In a stone mill a hand-turned screw sets the gap by pushing the shaft lengthwise through a ball thrust bearing. This block stands between screw and bearing. Measure forward from the bearing's face with new stones at work.

- The bearing's loose washer: 47 mm outside, 32 mm bore, 3.7 mm thick. The block must centre it.
- The guide bore is 50 mm. It runs through a split bearing body and a housing, which meet at 27 mm, and its floor is at 54 mm.
- The block travels 9 mm forward, where it must stop the shaft against that floor, and 10 mm back as the stones wear.
- The screw comes through the floor on centre, with a flat end 20 mm across that turns against the block.
- Thrust up to 2.8 kN; the block doesn't spin.
- Greased, 150 a year.

The stop fixes the length: a floor at 54 mm less 9 mm of travel gives a 45 mm body. That length also keeps the block across the joint between bearing body and housing. With worn stones its front end is still 8 mm inside the housing.

The body is 49.8 mm across, 0.1 mm clear a side, so it slides freely but can't cock far. Its full face backs the 47 mm washer. A spigot 31.98 mm across centres the washer; at 3 mm long it stays within the washer's thickness and can't touch the balls' side.

The screw's end bears on 314 mm², so 2.8 kN gives 9 MPa, which plain C45 takes without hardening. The block is turned from bar, with a 1 mm chamfer at the front edge.

The part in CadQuery (millimetres):

```python
"""Follow block."""

import cadquery as cq

BUSH_D = 50
BLOCK_L = 45


def turned(*outline):
    """A solid of revolution about z, from (radius, z) corners."""
    return cq.Workplane("XZ").polyline(outline).close().revolve(360, (0, 0), (0, 1))


BLOCK_R = BUSH_D / 2 - 0.1
BLOCK_OUTLINE = [(0, -3), (15.99, -3), (15.99, 0), (BLOCK_R, 0), (BLOCK_R, BLOCK_L - 1), (BLOCK_R - 1, BLOCK_L), (0, BLOCK_L)]

result = turned(*BLOCK_OUTLINE)
```
